In a car's brake caliper this part limits the hand-brake lever's swing in both directions and anchors its return spring. From the cast housing's flat face, its hole is 5.97 mm wide for 9.5 mm and has its floor at 10 mm, 20 mm from the lever's axis; the 4 mm lever plate strikes between 3.5 and 7.5 mm above the face, with up to 1,340 N if the cable is pulled hard while the pads give no resistance, and a hook of 2.3 mm wire pulls with about 110 N, centred 8.8 mm above the face, and must not slip off. The spring's coil comes within 6.6 mm of the hole's axis, the place is exposed to salt and water, and 50,000 a year are fitted after the lever is in place.

The worst load is the lever's blow at the far stop. Taken at the middle of the plate it bends the pin at the housing's face with 1,340 × 5.5 = 7.4 N·m. With the hook's pull, at most 1.0 N·m more, a 6 mm pin sees under 400 MPa, so I use 23MnB4, cold headed, then quenched and tempered to 36 HRC.

The shank is ground to 5.984 mm, and 8 µm of zinc brings it to 6 mm, 0.03 mm over the hole. It goes to the floor, so the depth needs no gauge. The last 1.2 mm tapers to 5.4 mm to start it straight.

The shank is 20.5 mm long, which puts the head 10.5 mm above the face. The wire's top is at about 9.95 mm, so the hook lies free but can't climb off. The head is 10 mm across: it overhangs the shank by 2 mm and still clears the coil by 1.6 mm. Zinc plating protects it from salt.

The part in OpenSCAD (millimetres):

```openscad
// Stop pin, head up; z = 0 is the underside of the head, 10.5 mm above the housing's face.

$fn = 96;

stop_d = 6;
stop_l = 20.5;
stop_lead_in = 1.2;
stop_head_d = 10;  // the head keeps the spring's hook on
stop_head_h = 2.5;

stop_tip = [[0, -stop_l], [stop_d / 2 - 0.3, -stop_l]];
stop_head = [
    [stop_head_d / 2, 0],
    [stop_head_d / 2, stop_head_h - 0.8],
    [stop_head_d / 2 - 0.8, stop_head_h],
    [0, stop_head_h]
];
corners = concat(
    stop_tip,
    [[stop_d / 2, stop_lead_in - stop_l], [stop_d / 2, 0]],
    stop_head
);

rotate_extrude()
    polygon(corners);
```
